- Lower half of a drone's motor pod. It also cools the potted motor controller, which sheds 60 to 90 W, in the rotor's wash.
- Datum: rotor axis crossing arm axis; x outward, z up.
- Controller base: flat, 90 × 59 mm, x −40 to 50, at z −35.5. M4 threads at (−31, ±13) and (41, ±13).
- Upper cover meets it at z 28: round end of radius 83 about x 4, narrowing to 80 wide at x −84. Tapping screws, 2.9 mm, at (−20, ±74.5).
- The arm and its 60 mm wide clamp enter at x −84.
- Rear pods only: a 60 mm spray foot below, centred at x 5, with M4 screws into the controller at (5 ± 16, ±16); M16 hose fitting at (66, 0); 10 mm cable grommet at (60, 22).
- Rain, chemicals, hosing.
- 800 a year.

This cover is a heat sink first, which rules out plastic. At 800 a year a die-casting tool pays against milling a deep shell, so it is A380 with 2.5 mm walls, painted. The controller's seat stays bare and takes thermal paste. I estimate 21 to 31 K above the air, still to be measured.

The shape is made to leave the die. The sides narrow from radius 83 at the rim to 77 over 38 mm, then slope in to a small flat floor. The screw posts taper from 9 to 7 mm, and the die parts at the rim. The tail is left open for the arm.

Ten slots pierce the slopes beside the controller and let wash air through. They start from 7 × 16 mm at z −10 and taper for the die, so seen from below they are 4.5 to 6.5 mm wide and 14 to 15 mm long. Front and rear pods share one casting: the hose and cable holes that the front pods don't use drain them. A 3 mm ring surrounds the spray foot.

CAD program (FreeCAD, mm):

```python
"""Pod tub. The controller's heat sink: screwed to its base on thermal paste, it stands in the rotor's wash."""

import math
import FreeCAD as App
import Part
from FreeCAD import Vector

X = Vector(1, 0, 0)
Z = Vector(0, 0, 1)
CLEAR = {3: 3.4, 4: 4.5, 5: 5.5, 6: 6.6, 8: 9}  # ISO 273 medium
POD_TAIL, POD_SEAM, POD_FLOOR, POD_WALL = -84, 28, -38, 2.5
TUB_ROWS = [(POD_FLOOR, 40, 41, 33), (-10, 5, 77, 38), (POD_SEAM, 4, 83, 40)]  # z, centre and radius of the round end, half width of the tail
COWL_GATE = (0, 6)
SEAM_SCREWS, SEAM_SCREW_HOLE = [(-20, -74.5), (-20, 74.5)], (2.5, 12)
LOUVRE, LOUVRES = (7, 16, 3), [(x, y) for x in range(-26, 31, 14) for y in (-52, 52)]  # cool the controller
TUB_SCREWS = [(x, y) for x in (-31, 41) for y in (-13, 13)]
STALK_RING = [(29.5, 1), (29.5, 0), (30.7, 0, 0.6), (30.9, -3), (33, -3), (33.2, 0, 0.6), (34.2, 0), (34.2, 1)]  # round the stalk's foot
ATOMIZER_LEAD_AT = (60, 22)
ELBOW_X = 66
STALK_X = 5
STALK_FOOT_SCREWS = 32


def grid(width, length):
    return [(sx * width / 2, sy * length / 2) for sx in (-1, 1) for sy in (-1, 1)]


def rounded_corner(before, corner, after, radius):
    """Start, middle and end of the arc that rounds a corner."""
    a, b = (before - corner).normalize(), (after - corner).normalize()
    half = a.getAngle(b) / 2
    reach = radius / math.tan(half)
    return corner + a * reach, corner + (a + b).normalize() * (radius / math.sin(half) - radius), corner + b * reach


def outline(corners, radius=0):
    """A wire through corners (x, y) or (x, y, radius)."""
    points = [Vector(c[0], c[1], 0) for c in corners]
    radii = [c[2] if len(c) > 2 else radius for c in corners]
    arcs = [rounded_corner(points[k - 1], p, points[(k + 1) % len(points)], r) if r else (p,) for k, (p, r) in enumerate(zip(points, radii))]
    edges = []
    for last, arc in zip(arcs[-1:] + arcs, arcs):
        edges.append(Part.LineSegment(last[-1], arc[0]).toShape())
        if len(arc) > 1:
            edges.append(Part.Arc(*arc).toShape())
    return Part.Wire(edges)


def oblong(width, length, radius):
    return outline([(sx * width / 2, sy * length / 2) for sx, sy in [(-1, -1), (1, -1), (1, 1), (-1, 1)]], radius)


def cylinder(at, way, diameter, length):
    return Part.makeCylinder(diameter / 2, length, Vector(*at), way)


def cone(at, way, first, last, length):
    return Part.makeCone(first / 2, last / 2, length, Vector(*at), way)


def drafted(size, z0, z1, inset=0, draft=1.5):
    """A rounded block (width, length, radius) that narrows from z0 to z1."""
    width, length, radius = size
    steps = [(z0, inset), (z1, inset + abs(z1 - z0) * math.tan(math.radians(draft)))]
    return Part.makeLoft([oblong(width - 2 * i, length - 2 * i, radius - i).translated(Vector(0, 0, z)) for z, i in steps], True, True)


def pod_body(rows, inset=0, tail=POD_TAIL):
    """Round under the motor and tapering to the arm; the tail's end leans for draft."""
    sections = []
    for z, centre, radius, half in rows:
        middle, corner = Vector(centre, 0, z), Vector(tail + abs(z - POD_SEAM) / 50, half - inset, z)
        turn = math.degrees(math.acos((radius - inset) / (corner - middle).Length))
        touch = middle + App.Rotation(Z, -turn).multVec((corner - middle).normalize()) * (radius - inset)
        other_corner, other_touch = (Vector(p.x, -p.y, z) for p in (corner, touch))
        sections.append(Part.Wire([
            Part.LineSegment(other_corner, other_touch).toShape(),
            Part.Arc(other_touch, middle + X * (radius - inset), touch).toShape(),
            Part.LineSegment(touch, corner).toShape(),
            Part.LineSegment(corner, other_corner).toShape(),
        ]))
    return Part.makeLoft(sections, True, True)


def gate_relief(angle, width, depth):
    """A notch in one half's rim for the gate scar of the other."""
    _, centre, radius, _ = TUB_ROWS[-1]
    notch = drafted((10, width + 2, 1), 0, depth, draft=10).translated(Vector(radius - 4, 0, 0))
    return notch.rotated(Vector(0, 0, 0), Z, angle).translated(Vector(centre, 0, POD_SEAM))


def tub_room():
    floor, knee, seam = TUB_ROWS
    bosses = [cone((*at, POD_SEAM), -Z, 7, 9, 48) for at in SEAM_SCREWS]
    room = pod_body([(floor[0] + POD_WALL, *floor[1:]), (knee[0] + 1, *knee[1:]), seam], POD_WALL, POD_TAIL - 0.5)
    return room.cut(bosses).fuse(gate_relief(*COWL_GATE, -0.4))


def controller_threads():
    """In its base, for the tub and the stalk."""
    return TUB_SCREWS + [(STALK_X + x, y) for x, y in grid(STALK_FOOT_SCREWS, STALK_FOOT_SCREWS)]


def tub_body():
    profile = Part.Face(outline(STALK_RING).rotated(Vector(0, 0, 0), X, 90))
    ring = profile.revolve(Vector(0, 0, 0), Z, 360).translated(Vector(STALK_X, 0, POD_FLOOR))
    return pod_body(TUB_ROWS).fuse(ring).removeSplitter()


def tub_holes():
    """Louvres, screws of the controller and the stalk, the atomizer's lead and its hose; the spare ones drain the front pods."""
    louvres = [drafted(LOUVRE, TUB_ROWS[1][0], POD_FLOOR, draft=3).translated(Vector(*at, 0)) for at in LOUVRES]
    bores = [*((at, CLEAR[4]) for at in controller_threads()), (ATOMIZER_LEAD_AT, 10), ((ELBOW_X, 0), 16.5)]
    return louvres + [cone((*at, POD_FLOOR), Z, d, d + 0.5, POD_WALL) for at, d in bores]


tub = tub_body().cut([tub_room(), *tub_holes()])
tub = tub.cut([cylinder((*at, POD_SEAM), -Z, *SEAM_SCREW_HOLE) for at in SEAM_SCREWS])

result = tub.removeSplitter()
Part.show(result)
```
